A cable chain follows a carriage along the back of a steel beam. We need something for its lower run to lie on, and to hold its fixed end.

Measure from the beam's flat rear face and from the chain's two fixing screws. The chain is 46 mm wide, and its middle runs 30 mm behind the face. The M4 screws stand 24 mm apart across the chain, 18 and 42 mm from the face. From there the chain lies flat for up to 1,121 mm before it bends upward. Below the chain's underside the beam's face is free and flat for 57 mm. Chain and cables weigh about 2 kg. The beam itself travels and brakes at up to 5 m/s². Yearly need: 200.

An angle section does both jobs: one leg is the floor and the other lies against the beam for welding. It is sawn from S235 angle, 57.15 × 38.1 mm with 4.76 mm legs.

The chain covers 7 to 53 mm from the beam, so the 57 mm leg carries its full width with 4 mm over. The 38 mm leg points down into the free 57 mm of the beam's face and leaves the top clear for the chain.

A lip keeps the chain from sliding off sideways. A plastic chain on painted steel has a friction of about 0.3, which holds it only up to 3 m/s², so on a plain angle the loose run could slide out past those 4 mm when the beam brakes at 5 m/s². The lip is a 25 × 3 mm flat of S235 along the whole outer edge, standing 15 mm above the floor. It also reaches 5 mm below the floor's underside, which makes a corner for stitch welds from below.

The length is 1,230 mm. It begins 54 mm before the screws and ends 55 mm past the start of the bend, so the chain always rolls down on to metal. Two M4 threads go straight into the 4.76 mm floor. No nuts are needed beneath it.

CAD program (build123d, mm):

```python
"""Lower beam tray, drawn upside down: the chain lies on the face at z = 0, and z points down.

y is measured from the beam's rear face, x from the middle of the tray's length toward the chain's fixed end.
"""

from math import pi, sin
from build123d import *

Z = Vector(0, 0, 1)
CUT = Mode.SUBTRACT
GUIDE_FACE = 2605
PAD_SEAT = 6.5
BEAM_TUBE = (152.4, 203.2, 4.76, 9.5)
BEAM_FACE = GUIDE_FACE + PAD_SEAT
BEAM_BACK = BEAM_FACE + BEAM_TUBE[0]
CHAIN_R = 55
CHAIN_X = 1275
CHAIN_LINKS = (27, 1)
CHAIN_SCREWS = 24
CHAIN_PITCH = 2 * CHAIN_R * sin(pi / 8)
TRAY = (57.15, 38.1, 4.76)
LIP = (3, 25, 15)  # thickness, height, and how far it stands above the floor
TRAY_X = 720
TRAY_LENGTH = 1230
CHAIN_Y, CHAIN_END_X = BEAM_BACK + 30, CHAIN_X - (CHAIN_LINKS[0] - 0.5) * CHAIN_PITCH


def span(size, centre=0):
    return centre - size / 2, centre + size / 2


def drill(d, mouths, way, depth):
    with Locations(*[Plane(mouth, z_dir=way) for mouth in mouths]):
        Cylinder(d / 2, depth, align=(Align.CENTER, Align.CENTER, Align.MIN), mode=CUT)


def patch(x, y, radius=0, mode=Mode.ADD):
    with Locations((sum(x) / 2, sum(y) / 2)):
        if radius:
            RectangleRounded(abs(x[1] - x[0]), abs(y[1] - y[0]), radius, mode=mode)
        else:
            Rectangle(abs(x[1] - x[0]), abs(y[1] - y[0]), mode=mode)


width, height, wall = TRAY
with BuildPart() as tray:
    with BuildSketch(Plane.YZ):
        patch((0, width), (0, wall))
        patch((0, wall), (0, height))
        patch((width, width + LIP[0]), (-LIP[2], LIP[1] - LIP[2]))  # the lip keeps the chain on the floor when the beam brakes
    extrude(amount=TRAY_LENGTH / 2, both=True)
    drill(4, [(TRAY_X - CHAIN_END_X, y, 0) for y in span(CHAIN_SCREWS, CHAIN_Y - BEAM_BACK)], Z, wall)

result = tray.part
```
